- Frames the opening in a mower's nose through which the charging dock's tongue enters.
- Positions: x from the middle, height above ground, distance ahead of the drive axle.
- Clear way for the tongue: at least 105 x 33 mm, centred at height 117.5. The mower arrives a little off line, several times a day.
- Nose: its wall is 3 mm thick and leans. Beside the notch its face is 170 ahead at the top and 171.1 at the bottom edge. It has a notch, open at the bottom edge (height 94.5), with its top at 138.4. The notch is 121 mm wide there, and its sides spread by 3° downward.
- Shell bosses for 2.9 mm screws face down at x = ±70, height 132, 159 ahead.
- Sprung charging contacts reach to 152 ahead; stay in front of 155.
- Rain, grit and daily rubbing.

Daily rubbing by the dock calls for a tough piece that can be replaced without the shell, so the liner is its own PC-ABS moulding.

The mouth is 116 × 37 mm with 4 mm corners. Its front edge is bevelled by 1.2 mm to guide a tongue that arrives off line. The liner's front face is upright, 171.9 mm ahead, and takes the tongue's knocks in place of the shell's edge. The leaning nose sets that size. A face 170.8 mm ahead would stand about 0.8 mm proud at the top, but below a height of 107 the nose would pass it, and at the foot the shell's edge would be 0.3 mm ahead, where a tongue well off line to one side could strike it. At 171.9 the face stands 0.8 mm proud at the foot and about 1.9 mm at the top. The liner is 14.1 mm deep and ends 158 mm ahead of the axle; only its ears go on, to 155 mm, and they too are clear of the contacts.

Its sides follow the notch's 3° with a gap of 0.4 mm, so it slides up from below and closes the notch's open bottom. The wall is 2 mm above the mouth and thickens to about 4 mm down the sides, and the lower bar is hollowed from behind to avoid a thick lump.

A flange behind the nose, 154 mm wide, hides the upper half of the gap. Two slotted ears lie under the shell's bosses. The slots let the liner settle fore and aft before the screws are tightened.

CAD program (CadQuery, mm):

```python
"""Slot liner. In the solid, y is the height above ground and z the distance ahead of the drive axle; in NOSE_Y, SLOT_Z and LINER_EAR, y runs to the tail and z is the height."""

import math
import cadquery as cq

WALL = 3
TRIM_WALL = 2.5
SHUT_DRAFT = 3
FAR = 500  # reach of a cut that goes through everything
NOSE_EDGE = ((0, 94.5), (124, 94.5), (135, 107.5), (FAR, 107.5))  # the nose's lower edge, (x, height)
SLOT_W, SLOT_H, SLOT_Z, NOSE_Y = 116, 37, 117.5, -170
LINER_WALL, LINER_DEPTH, LINER_EAR = 2, 14.1, (70, -159, 132)


def drafted(section, *levels):
    """A solid with that section through the levels (z, inset)."""
    sketches = [section(inset).moved(cq.Location((0, 0, z))) for z, inset in levels]
    return cq.Workplane("XY").placeSketch(*sketches).loft(ruled=True)


def liner_outline(inset):
    """The liner's outer outline, moved in by inset."""
    draft = math.radians(SHUT_DRAFT)
    foot, top = NOSE_EDGE[0][1], SLOT_Z + SLOT_H / 2 + LINER_WALL
    side = SLOT_W / 2 + LINER_WALL + 0.3 - inset / math.cos(draft)
    x_foot = side + (top - foot - inset) * math.tan(draft)
    x_top = side + inset * math.tan(draft)
    foot, top = foot + inset, top - inset
    points = [(-x_foot, foot), (x_foot, foot), (x_top, top), (-x_top, top), (-x_foot, foot)]
    return cq.Sketch().polygon(points).vertices(">Y").fillet(6 - inset)


def mouth(inset):
    """The slot's outline about its centre, moved in by inset."""
    return cq.Sketch().rect(SLOT_W - 2 * inset, SLOT_H - 2 * inset).vertices().fillet(4 - inset)


front = -NOSE_Y + 1.9  # the nose leans forward by 1.1 to its foot, and the liner stands 0.8 proud there
back, flange, (ear_x, ear_y, ear_z) = front - LINER_DEPTH, front - 6.3, LINER_EAR

liner = drafted(liner_outline, (back, 0.2), (flange, 0), (front, 0.1))

lip = SLOT_Z - SLOT_H / 2 - LINER_WALL
liner = liner.cut(
    cq.Workplane("YZ")
    .polyline([(lip - 20, back), (lip + 0.2, back), (lip, front - 2.6), (lip - 20, front - 2.6)])
    .close()
    .extrude(FAR / 2, both=True)
)

# flange behind the nose
liner = liner.union(
    cq.Workplane("XY", origin=(0, (116 + ear_z + 8) / 2, flange - 2))
    .box(2 * (ear_x + 7), ear_z + 8 - 116, 2, centered=(True, True, False))
    .edges("|Z")
    .fillet(3)
)
liner = liner.cut(drafted(mouth, (back, 0.2), (front - 1.2, 0), (front, -1.2)).translate((0, SLOT_Z, 0)))

for x in (ear_x, -ear_x):  # slotted ears
    ear = (
        cq.Workplane("XY", origin=(x, ear_z - TRIM_WALL / 2, -ear_y - 4))
        .rect(12 - 0.12, TRIM_WALL - 0.12)
        .workplane(offset=flange - 1 - (-ear_y - 4))
        .rect(12 + 0.08, TRIM_WALL + 0.08)
        .loft(ruled=True)
    )
    slot = (
        cq.Workplane("XZ", origin=(x, ear_z + 1, -ear_y))
        .polyline([(-1.6, 1.6), (1.6, 1.6), (1.9, -5), (-1.9, -5)])
        .close()
        .extrude(WALL + 1)
        .edges("|Y")
        .edges(">Z")
        .fillet(1.5)
    )
    liner = liner.union(ear).cut(slot)

result = liner
```
